The back of this refrigerated benchtop centrifuge needs a panel that also carries the power units on its inner face. Measure x from the cabinet's left side, seen from the front, and z from the bench.

- Base flange: from the base's underside at z 20 up to z 44, with M4 threads at x 40, 317 and 594, z 35.
- Housing: lowered over the panel. Its sides are 630 mm apart inside and its deck underside is at z 268. Its rear lip has 4.5 mm holes at the same x, z 255, and its inner face lies 2.5 mm behind the flange.
- Inverter, 1.1 kg: 60 × 131 mm pattern about (454, 150).
- Supply, M3 threads: 62 × 74 about (345, 175).
- Relay: 47.6 upright about (530, 200).
- Brake resistor: 108 upright about (270, 180).
- C14 inlet, 27.1 × 47.1, snaps into 2 mm sheet: (525, 90).
- Earth point: (558, 62).

A fan at the right draws room air in left of x 250. We build 1,500 a year.

Four electrical units, the mains inlet and an earth point share one face, so I use a flat sheet of zinc-plated DC01. It conducts to earth and takes pressed-in studs and nuts. Laser cutting makes every opening without a die, which suits 1,500 a year.

The inlet's snaps set the thickness at 2 mm. That leaves 0.5 mm of play to the housing's lip. The sheet is 628 × 244 mm, 1 mm clear of each housing side and 4 mm below the deck.

Along the bottom, 4.5 mm holes pass screws into the base. Along the top, 5.4 mm holes take M4 nuts pressed in from inside, so the outer face stays flush where the lip comes down. Inverter, relay and resistor hang on studs in 4 mm holes. The supply has its own threads, so it gets 3.4 mm clearance holes.

At the left, 51 slots of 64 × 5 mm open 51 × 3.15 = 160 cm² for air. They are too narrow for a finger.

The model, in CadQuery:

```python
"""Rear panel: x from the cabinet's left side, y up from the bench; z = 0 is the inner face, and the sheet lies behind it."""

import cadquery as cq

CLINCH = {4: (5.4, 7.9), 5: (6.4, 8.7)}  # self-clinching nuts: hole, body
WIDTH = 634
DECK_Z = 270
SKIN = 2
BASE_Z = 20
REAR_SCREW_X = (40, 317, 594)
LOW_SCREW_Z, HIGH_SCREW_Z = 35, 255
VENT, VENT_PITCH = (64, 5), 10
INVERTER_AT, INVERTER_HOLES = (454, 150), (60, 131)
SUPPLY_AT, SUPPLY_HOLES = (345, 175), (62, 74)
RELAY_AT, RELAY_HOLES = (530, 200), 47.6
RESISTOR_AT, RESISTOR_HOLES = (270, 180), 108
INLET_AT, EARTH_AT = (525, 90), (558, 62)


def grid(at, pitch):
    return [(at[0] + i * pitch[0] / 2, at[1] + j * pitch[1] / 2) for i in (-1, 1) for j in (-1, 1)]


def pair(at, pitch):
    return [(at[0], at[1] + j * pitch / 2) for j in (-1, 1)]


def unit_studs():
    return grid(INVERTER_AT, INVERTER_HOLES) + pair(RELAY_AT, RELAY_HOLES) + pair(RESISTOR_AT, RESISTOR_HOLES)


panel = (
    cq.Workplane("XY")
    .moveTo(3, BASE_Z)
    .rect(WIDTH - 6, DECK_Z - BASE_Z - 6, centered=False)
    .extrude(-SKIN)
)

vents = (
    cq.Workplane("XY", origin=(140, 145, 0))
    .rarray(VENT[0] + 8, VENT_PITCH, 3, 17)
    .slot2D(*VENT)
    .extrude(-SKIN)
)

# IEC 60320 C14 module
inlet = (
    cq.Workplane("XY", origin=(*INLET_AT, 0))
    .rect(27.5, 47.5)
    .extrude(-SKIN)
    .edges("|Z")
    .fillet(2)
)

panel = panel.cut(vents).cut(inlet)

for d, places in ((4, unit_studs() + [EARTH_AT]), (CLINCH[4][0], [(x, HIGH_SCREW_Z) for x in REAR_SCREW_X]),
                  (4.5, [(x, LOW_SCREW_Z) for x in REAR_SCREW_X]), (3.4, grid(SUPPLY_AT, SUPPLY_HOLES))):
    panel = panel.cut(cq.Workplane("XY").pushPoints(places).circle(d / 2).extrude(-SKIN))

result = panel
```
